Where the upright spine tube of an exoskeleton crosses its waist tube, two halves clamp them together; this is the front half, which holds the spine tube. The tube is 40 wide and 20 deep, may be 0.3 mm over or under size, and passes 84 N·m fore and aft into the joint. Measured from the crossing's centre, in the plane where the tubes touch, four M5 screws come from the rear half at ±28 mm both ways and reach 11.5 mm past that plane. Two hollow dowels of 7 mm, on the screws at the wearer's upper right and lower left, stand 3 mm out of it. Two 4 mm pins fix the tube at 28 mm above and below the centre. A plastic body shell is screwed on from the front on the same four axes, with M5 screws that go 9 mm into this half, and its inner wall leaves about 25 mm of depth. The yearly need is 200.

84 N·m over the 56 mm screw pitch is 1,500 N, or 750 N in each screw of a pair. Screws that squeezed a thin tube would crush it. So I mill four posts on a floor, from a 72 × 72 × 24 mm block of 6061, and the posts meet those of the other half. The screws clamp metal on metal.

The tube lies in a channel 40.5 wide and 20.4 deep. The gap is a glue line, 0.25 mm at each side and 0.4 mm under a tube of nominal size, and the two pins lock it besides. A tube 0.3 mm over size would fill a channel of 40.3 by 20.3 and leave no room for glue; this one leaves it 0.1 mm at each side and under it. Bonding keeps the tempered strength that welding would take.

The M5 threads run right through the posts, so the rear screws use one end and the body shell's screws the other. Seats of 7.06 mm, 3.2 deep, slip over the hollow dowels and line the halves up. A 38 mm window and a cross cut between the posts take out metal.

The part in build123d (millimetres):

```python
"""Beam clamp. The origin is the crossing's centre, in the plane where the tubes touch; x points up the spine tube, y to the wearer's right, z forward."""

from build123d import *

TUBE_WIDE = 40
TUBE_DEEP = 20
BLOCK, BLOCK_DEEP, BLOCK_PITCH, GLUE_LINE = 72, 24, 56, (0.25, 0.4)  # the glue lines, at the tubes' sides and under them; a tube that is 0.3 over size (EN 755-8) still leaves 0.1 for each
BLOCK_DOWELS = [(way * BLOCK_PITCH / 2, 0) for way in (-1, 1)]
PRESSED = 0.02


def rod(d, low, high, at=((0, 0),), plane=Plane.XY, mode=Mode.ADD):
    """Cylinders from low to high over the plane, in the part that is being built."""
    add([Solid.make_cylinder(d / 2, high - low, Plane(plane.from_local_coords((x, y, low)), plane.x_dir, plane.z_dir)) for x, y in at], mode=mode)


def hole(d, low, high, at=((0, 0),), plane=Plane.XY):
    rod(d, low, high, at, plane, Mode.SUBTRACT)


def slab(xs, ys, zs, plane=Plane.XY, mode=Mode.ADD):
    """A block between the given sizes, in the part that is being built."""
    (x0, x1), (y0, y1), (z0, z1) = sorted(xs), sorted(ys), sorted(zs)
    add(Solid.make_box(x1 - x0, y1 - y0, z1 - z0, Plane(plane.from_local_coords((x0, y0, z0)), plane.x_dir, plane.z_dir)), mode=mode)


def pocket(xs, ys, zs, plane=Plane.XY):
    slab(xs, ys, zs, plane, Mode.SUBTRACT)


def rounded(wide, high, corner, plane=Plane.XY):
    with BuildSketch(plane) as sketch:
        RectangleRounded(wide, high, corner)
    return sketch.sketch


BLOCK_BOLTS = [(x, y) for x in (-BLOCK_PITCH / 2, BLOCK_PITCH / 2) for y in (-BLOCK_PITCH / 2, BLOCK_PITCH / 2)]
BLOCK_STEP = TUBE_DEEP - 4
BLOCK_WINDOW = 38
CHANNEL = (TUBE_WIDE + 2 * GLUE_LINE[0], TUBE_DEEP + GLUE_LINE[1])
SLEEVES, SLEEVE = BLOCK_BOLTS[::3], (7, 3)  # on two of the screws they line the halves up: diameter, and depth in each half
SLEEVE_SEATS, SLEEVE_DEEP = {"block": SLEEVE[0] - PRESSED, "clamp": SLEEVE[0] + 0.06}, {"block": SLEEVE[1], "clamp": SLEEVE[1] + 0.2}


def saddle(half):
    """Four posts on a floor, with a channel along x that a tube is dowelled and bonded into. The screws clamp post on post, so they can't crush the tubes."""
    with BuildPart() as part:
        extrude(rounded(BLOCK, BLOCK, 5), BLOCK_DEEP)
        pocket((-BLOCK, BLOCK), (-CHANNEL[0] / 2, CHANNEL[0] / 2), (0, CHANNEL[1]))
        pocket((-18, 18), (-BLOCK, BLOCK), (0, BLOCK_STEP))
        hole(BLOCK_WINDOW, 0, BLOCK_DEEP)
        hole(4 - PRESSED, 0, BLOCK_DEEP, BLOCK_DOWELS)
        hole(SLEEVE_SEATS[half], 0, SLEEVE_DEEP[half], SLEEVES)
    return part.part


with BuildPart() as clamp:
    add(saddle("clamp"))
    hole(5, 0, BLOCK_DEEP, BLOCK_BOLTS)

result = clamp.part
```
